A pair of these side plates holds a drone's camera between floor and roof and takes 60 N head-on in a crash. With y toward the tail, z from the ground and x from this piece's mid-plane, the floor plate fills z 2 to 4 and ends forward at y = -51.9, the roof fills z 26 to 28 and ends at y = -43, and M2 screws come up at y = -48.5 and down at y = -40 and -25, the last going on into a post whose top is at z = 24. The camera's side lies 2.4 mm inboard and a propeller passes 5.5 mm outboard; the camera's screws, with heads 3.5 mm across in soft mounts, sit at (y -43.8, z 8.25) and 13 mm above, swinging back by up to 35 degrees, the lens reaches y = -58.6, and 6,000 are needed a year.

Screws enter this plate through its edges, where laminate would split, so I mill it from aluminium 7075-T6. At 3.6 mm thick it leaves 0.8 mm beside each M2 thread and 0.6 mm of room for silicone toward the camera. Both faces are alike, so one piece serves left and right.

Shoulders stand 0.1 mm ahead of the floor and roof plates. A head-on hit closes that gap, and the plates' edges then share the load with the screws. At the rear a 2 mm thick tail lies between post and roof.

A window from z = 5.6 to 23.9 gives the screw heads room to swing, and its slanted rear edge stops the upper one just past 35 degrees. A bar 1.6 mm high crosses the window, sunk 1 mm under both faces so that silicone can pass behind it. The nose reaches y = -60.8 low down, ahead of the lens. The price of the tall window is a short thread at y = -40, 2.1 mm deep.

CAD program (CadQuery, mm):

```python
"""Cheek. The same on both faces, so it serves left and right."""

import cadquery as cq

PLATE_T = 2
Z_BOTTOM = 2  # underside of the bottom plate
Z_ARM = Z_BOTTOM + PLATE_T
Z_TOP = 26  # underside of the top plate
Z_DECK = Z_TOP + PLATE_T
SIDES = [1, -1]  # left, right
M2 = 2
M2_CLEAR = 2.2
CAGE_Y, FRONT_POST_Y, CHIN_SCREW_Y = -40, -25, -48.5
CHIN_EDGE = 3.4  # from a chin screw to the plate's edges; less would break out of the laminate
NOSE_Y, BROW_Y = CHIN_SCREW_Y - CHIN_EDGE, -43  # where the bottom and the top plate end against the cheeks
CHEEK_T, CHIN_THREAD = 3.6, 5
CHEEK_TAIL_T, CHEEK_CHAMFER, CHEEK_GAP = 2, 0.7, 0.1
Z_TAIL = Z_TOP - CHEEK_TAIL_T
CHEEK_NOSE = [(-53.8, Z_DECK, 1.5), (-61, 8, 1.5), (-54.8, Z_BOTTOM, 1.5)]
CHEEK_OUTLINE = [(-22.4, Z_TAIL, 0), (-22.4, Z_TOP, 0), (BROW_Y - CHEEK_GAP, Z_TOP, 0), (BROW_Y - CHEEK_GAP, Z_DECK, 0), *CHEEK_NOSE,
                 (NOSE_Y - CHEEK_GAP, Z_BOTTOM, 0), (NOSE_Y - CHEEK_GAP, Z_ARM, 0), (-38.4, Z_ARM, 1.2), (-28.6, Z_TAIL, 1.2)]
WINDOW_TOP, WINDOW_SILL = 23.9, 5.6
WINDOW_REAR = [(-45.8, WINDOW_SILL, 1.5), (-40.2, WINDOW_SILL, 1), (-31.4, WINDOW_TOP, 1)]  # its rear edge stops the upper camera screw just past the greatest tilt
CHEEK_WINDOW = [*WINDOW_REAR, (-51.7, WINDOW_TOP, 1), (-57.2, 8.5, 1), (-47.6, 8.5, 1)]
BAR_Z, BAR_H, BAR_R, BAR_SUNK = 12.4, 1.6, 0.85, 1  # the bar between the windows lies this far under both faces
CAMERA_H = 20
PIVOT_Y = -43.8


def outline(corners, thickness):
    """A plate through corners (y, z, radius), centred on the YZ plane."""
    plate = (
        cq.Workplane("YZ")
        .workplane(offset=-thickness / 2)
        .polyline([corner[:2] for corner in corners])
        .close()
        .extrude(thickness)
    )
    for y, z, radius in corners:
        if radius:
            plate = plate.edges(cq.selectors.NearestToPointSelector((0, y, z))).fillet(radius)
    return plate


def cheek_openings():
    """What is left of a cheek's window above and below its bar."""
    bar = cq.Workplane("XY", origin=(0, PIVOT_Y, BAR_Z)).box(2 * CHEEK_T, 2 * CAMERA_H, BAR_H)
    return (
        outline(CHEEK_WINDOW, 2 * CHEEK_T)
        .cut(bar)
        .edges("|X")
        .filter(lambda edge: abs(edge.Center().z - BAR_Z) < BAR_H)
        .fillet(BAR_R)
    )


cheek = (
    outline(CHEEK_OUTLINE, CHEEK_T)
    .faces("<X or >X")
    .edges()
    .filter(lambda edge: edge.Center().y < NOSE_Y - 1 or edge.Center().z > Z_DECK - 0.1)
    .chamfer(CHEEK_CHAMFER)
)
cheek = cheek.cut(cheek_openings())
for side in SIDES:
    cheek = cheek.cut(outline(CHEEK_WINDOW, BAR_SUNK).translate((side * (CHEEK_T - BAR_SUNK) / 2, 0, 0)))

cheek = cheek.cut(cq.Workplane("XY", origin=(0, FRONT_POST_Y, Z_TOP)).circle(M2_CLEAR / 2).extrude(-CHEEK_TAIL_T))
cheek = cheek.cut(cq.Workplane("XY", origin=(0, CAGE_Y, Z_TOP)).circle(M2 / 2).extrude(WINDOW_TOP - Z_TOP))
cheek = cheek.cut(cq.Workplane("XY", origin=(0, CHIN_SCREW_Y, Z_ARM)).circle(M2 / 2).extrude(CHIN_THREAD))

result = cheek
```
